Four of these carry the motors and legs of a 1.2 kg indoor quadcopter. Distances run outwards from the craft's centre, along the arm.

- Clamped between two flat plates as far as 58 mm, by M3 screws at 43.8 and 52.5 mm.
- Neighbouring arms lie at 90° on either side and meet it at the centre.
- Between the plates stand a 5.7 mm screw head at 21.6 mm and a 3 mm dowel at 34 mm. Both stay put when the arm is pulled outwards.
- Motor on top at 150 mm: four M3 screws on a 16 mm circle, at 45° to the arm, and a 7 mm relief.
- Leg below, 22 mm wide, from 134 to 168 mm. Its spigot enters the relief, and its 3 mm peg sits at 138.5 mm.
- Upward load at 150 mm: 8.3 N in flight, 29 N in a hard landing.
- Overload should bend it, not shatter it.
- 1,200 a year.

Being replaceable shapes the root. It is a fork, 6 mm wide past the screw head, narrowing to a 3.1 mm slot that ends round the dowel. With two screws out, the arm slides away. Mitred tips leave 0.2 mm to the neighbouring arms.

I mill it from 5 mm 7075-T6 plate, which is strong and bends before it breaks. The beam is 14 mm wide and flares to 22 mm to match the leg.

A pocket 3.5 mm deep in the underside saves mass. It widens from 6 to 9.6 mm towards the motor, where the bending moment falls. The worst section is at its inner end, with a modulus of 38 mm³: 29 N x 79 mm / 38 = 60 MPa, about an eighth of yield.

The pocket is the only cut that needs a side, so the plate is milled underside up in one set-up. The slot admits a 2.5 mm cutter.

The model, in FreeCAD:

```python
"""Arm."""

import math
import FreeCAD as App
import Part
from FreeCAD import Vector

M3_CLEAR = 3.2
ROTOR_R = 150  # half the motor diagonal
ARM_W, ARM_T = 14, 5
ARM_ROOT, ARM_GAP = 4, 0.2  # the four mitred roots key each other
FORK_W, FORK_END, FORK_LEAD, FORK_R = 6, 25, 3, 2  # the root straddles a stack screw's head and a dowel: with its two screws out, the arm draws out alone
DOWEL_D = 3
DOWEL_R = 34
DOWEL_PLAY = 0.1
CLAMP_R = 52.5  # the arm's outer screw; the inner one goes into a tray post
POCKET_R, POCKET_W, POCKET_DEPTH = (71, 127), (6, 9.6), 3.5  # under the arm, wider where it bends less
ARM_FLARE, ARM_R = 9, 3
POST_PITCH = 62
LEG_W = 22
LEG_OUT, LEG_IN = 18, 16
CLOCK_PEG_X = -11.5
MOTOR_PCD, MOTOR_RELIEF = 16, 7  # standard 16 x 16 motor face, four M3


def grid(pitch_x, pitch_y, y=0):
    """The four corners of a hole pattern about (0, y), anticlockwise from the one toward +x and +y."""
    return [(sx * pitch_x / 2, y + sy * pitch_y / 2) for sx, sy in ((1, 1), (-1, 1), (-1, -1), (1, -1))]


MOTOR_HOLES = grid(MOTOR_PCD / math.sqrt(2), MOTOR_PCD / math.sqrt(2))


def arm_pocket():
    (near, far), (small, large) = POCKET_R, [w / 2 for w in POCKET_W]
    taper = math.asin((large - small) / (far - near))
    inner, outer = [Vector(r - half * math.sin(taper), half * math.cos(taper), 0) for r, half in ((near, small), (far, large))]
    inner_low, outer_low = Vector(inner.x, -inner.y, 0), Vector(outer.x, -outer.y, 0)
    return Part.Face(Part.Wire([
        Part.LineSegment(inner, outer).toShape(),
        Part.Arc(outer, Vector(far + large, 0, 0), outer_low).toShape(),
        Part.LineSegment(outer_low, inner_low).toShape(),
        Part.Arc(inner_low, Vector(near - small, 0, 0), inner).toShape(),
    ]))


def fillet_corners(shape, x_min, x_max, radius):
    """Round the upright edges between x_min and x_max."""
    edges = [e for e in shape.Edges if abs(e.CenterOfMass.z - ARM_T / 2) < 0.01 and x_min <= e.CenterOfMass.x <= x_max]
    return shape.makeFillet(radius, edges)


mitre, pad, slot = ARM_GAP / math.sqrt(2), ROTOR_R - LEG_IN, (DOWEL_D + DOWEL_PLAY) / 2
fork = [(DOWEL_R, slot), (FORK_END + FORK_LEAD, slot), (FORK_END, FORK_W / 2), (ARM_ROOT, FORK_W / 2)]
half = [*fork, (ARM_ROOT, ARM_ROOT - mitre), (ARM_W / 2 + mitre, ARM_W / 2), (pad - ARM_FLARE, ARM_W / 2), (pad, LEG_W / 2), (ROTOR_R + LEG_OUT, LEG_W / 2)]

points = [Vector(x, -y, 0) for x, y in half] + [Vector(x, y, 0) for x, y in reversed(half)]
slot_end = Part.Arc(points[-1], Vector(DOWEL_R + slot, 0, 0), points[0]).toShape()
outline = Part.Wire([*Part.makePolygon(points).Edges, slot_end])
arm = Part.Face(outline).extrude(Vector(0, 0, ARM_T))
arm = fillet_corners(arm, CLAMP_R, 2 * ROTOR_R, ARM_R)
arm = fillet_corners(arm, ARM_W, DOWEL_R - 1, FORK_R)

cuts = [arm_pocket().extrude(Vector(0, 0, POCKET_DEPTH))]
for x, y in [(POST_PITCH / math.sqrt(2), 0), (CLAMP_R, 0), (ROTOR_R + CLOCK_PEG_X, 0), *[(ROTOR_R + x, y) for x, y in MOTOR_HOLES]]:
    cuts.append(Part.makeCylinder(M3_CLEAR / 2, ARM_T, Vector(x, y, 0)))
cuts.append(Part.makeCylinder(MOTOR_RELIEF / 2, ARM_T, Vector(ROTOR_R, 0, 0)))

result = arm.cut(cuts)
Part.show(result)
```
